- Lies flat on each end of a motor's stator core, and keeps the coils' end turns off the steel edges.
- Core, from its axis: bore 44 mm, outside 82.44 mm. Eighteen slots, 20° apart, run from radius 23 to 34.5 mm between teeth 3.8 mm wide, with 1.5 mm corners at the outer end.
- Paper slot cells stand 3 mm out of the core's face and fill the slots.
- Rotor: 43 mm across. It turns in the bore and is also passed through it at assembly.
- An insulating paper sleeve, 79.64 mm inside, is bonded round the part's rim.
- Winding: 160 V, tested at 1,500 V to earth, up to about 120 °C.
- 3,000 a year.

Only a flat sheet with a slotted outline is needed, so it is cut from polyester on a steel-rule die. A moulded part would need a mould for 3,000 pieces a year and gain nothing. At 1 mm the sheet is stiff enough to lie flat while the coils are drawn in, and keeps the end turns well off the core's sharp edges. Polyester suits 120 °C but leaves little above it.

The slots copy the core's, so the paper cells pass through and the sheet covers each tooth. Toward the bore they are left fully open: tips like the core's would be strips only 0.5 mm wide, which would tear.

The bore is 45 mm, 0.5 mm back from the core's edge, which leaves 1 mm to the rotor. The rim of 79.6 mm fits inside the sleeve and gives it something to bond to.

CAD program (CadQuery, mm):

```python
"""End insulator."""

import math
import cadquery as cq

STATOR_BORE = 44
SLOTS = 18
TOOTH_W = 3.8
SLOT_TO = 34.5
SLOT_R = 1.5
SLOT_PITCH = 360 / SLOTS
INSULATOR_D, INSULATOR_BORE, INSULATOR_T = 79.6, 45, 1


def tan(degrees):
    return math.tan(math.radians(degrees))


def slot_half(x):
    """Half the width of a slot along +x, between teeth with parallel flanks."""
    return x * tan(SLOT_PITCH / 2) - TOOTH_W / 2 / math.cos(math.radians(SLOT_PITCH / 2))


def slot_outline(start):
    near, far = slot_half(start), slot_half(SLOT_TO)
    return [(start, -near), (SLOT_TO, -far), (SLOT_TO, far), (start, near)]


slot = (
    cq.Workplane("XY")
    .polyline(slot_outline(STATOR_BORE / 2))
    .close()
    .extrude(INSULATOR_T)
    .edges("|Z and >X")
    .fillet(SLOT_R)
)
slots = (
    cq.Workplane("XY")
    .polarArray(0, 0, 360, SLOTS)
    .eachpoint(lambda loc: slot.val().moved(loc))
)

insulator = (
    cq.Workplane("XY")
    .circle(INSULATOR_D / 2)
    .circle(INSULATOR_BORE / 2)
    .extrude(INSULATOR_T)
    .cut(slots)
)

result = insulator
```
